Each magnet of a four-pole motor sits on a pad that carries its flux to the surrounding steel tube and fixes its place. The magnet is an arc from 27 to 31 mm radius, 26 mm wide and 67 mm long; the tube has a 72 mm bore, a 1 mm high step level with the magnet's front end, and a keyway 4 mm wide and 1 mm deep on the pole's centre line. Peak torque pushes each magnet sideways with 65 N, a 4 mm rod runs at 31.5 mm radius, 45° to one side of the centre line, the adhesive joints get hot, and 12,000 pads are needed a year.

The pad fills the room between magnet and tube, which makes it 4.94 mm thick with space for adhesive on both faces. It has to conduct flux and place the magnet, and 12,000 a year justify a press tool, so it is sintered steel, pressed through its thickness.

Lips 1 mm high and 1.5 mm wide hold the magnet on both long sides and at the rear. The pocket between them is 26.1 mm wide, so the magnet can hardly shift while the adhesive cures. The front is left open, level with the tube's step.

A key on the back, 3.9 mm wide, enters the keyway and takes the sideways 65 N without relying on adhesive. Its flanks lean 7°, so that the punch releases it. The inner faces of the three lips lean 7° too, outward from the pocket's floor, which is 26.1 mm wide; square faces would stick to a punch that has the pocket's shape in its face. The lean narrows the lips to about 1.4 mm at their tops. With its lips the pad is 29.1 mm wide, which leaves over 5 mm to the rod.

CAD program (CadQuery, mm):

```python
"""Pole pad. Raises a magnet off the yoke, which deepens the space between the poles. Lips locate the magnet on three sides, and a key clocks the pad."""

import math
import cadquery as cq

BOND = 0.06
MOULD_PLAY = 0.1
PUNCH_DRAFT = 7
YOKE_BORE = 72
AIR_GAP = 0.5
MAGNET_T = 4
POLE_W = 26
POLE_KEY_W, POLE_KEY_H, PAD_LIP_W, PAD_LIP_H = 4, 1, 1.5, 1  # keys and lips hold each magnet within 0.2 degrees of its place
STACK_LENGTH, STACK_D = 67, 53


def pole_section(inner_r, outer_r, width):
    y = width / 2
    inner_x, outer_x = (inner_r**2 - y**2) ** 0.5, (outer_r**2 - y**2) ** 0.5
    return (
        cq.Workplane("XY")
        .moveTo(inner_x, -y)
        .lineTo(outer_x, -y)
        .threePointArc((outer_r, 0), (outer_x, y))
        .lineTo(inner_x, y)
        .threePointArc((inner_r, 0), (inner_x, -y))
        .close()
    )


seat, back, length = STACK_D / 2 + AIR_GAP + MAGNET_T + BOND / 2, (YOKE_BORE - BOND) / 2, STACK_LENGTH + PAD_LIP_W
draft = math.radians(PUNCH_DRAFT)
pocket_w = POLE_W + MOULD_PLAY
pocket_edge = (seat**2 - pocket_w**2 / 4) ** 0.5  # where the pocket's floor meets the side lips
mouth_y = pocket_w / 2 + pocket_edge * math.tan(draft)
pocket = (  # its sides lean outward from the floor, so that the punch releases them
    cq.Workplane("XY")
    .moveTo(pocket_edge, -pocket_w / 2)
    .threePointArc((seat, 0), (pocket_edge, pocket_w / 2))
    .lineTo(0, mouth_y)
    .lineTo(0, -mouth_y)
    .close()
)
# The rear lip's inner face leans as the sides do
lean = cq.Vector(-math.cos(draft), 0, math.sin(draft)) * (2 * PAD_LIP_H)
rear = cq.Solid.extrudeLinear(pocket.val(), [], lean).moved(cq.Location((0, 0, STACK_LENGTH)))

key_x, key_y = back - MOULD_PLAY, (POLE_KEY_W - MOULD_PLAY) / 2
key_top_y = key_y - POLE_KEY_H * math.tan(draft)
key = (
    cq.Workplane("XY")
    .polyline([(key_x, -key_y), (key_x + POLE_KEY_H, -key_top_y), (key_x + POLE_KEY_H, key_top_y), (key_x, key_y)])
    .close()
    .extrude(length)
)

pad = (
    pole_section(seat - PAD_LIP_H, back, POLE_W + MOULD_PLAY + 2 * PAD_LIP_W)
    .extrude(length)
    .cut(pocket.extrude(STACK_LENGTH))
    .cut(cq.Workplane(obj=rear))
    .union(key)
)

result = pad
```
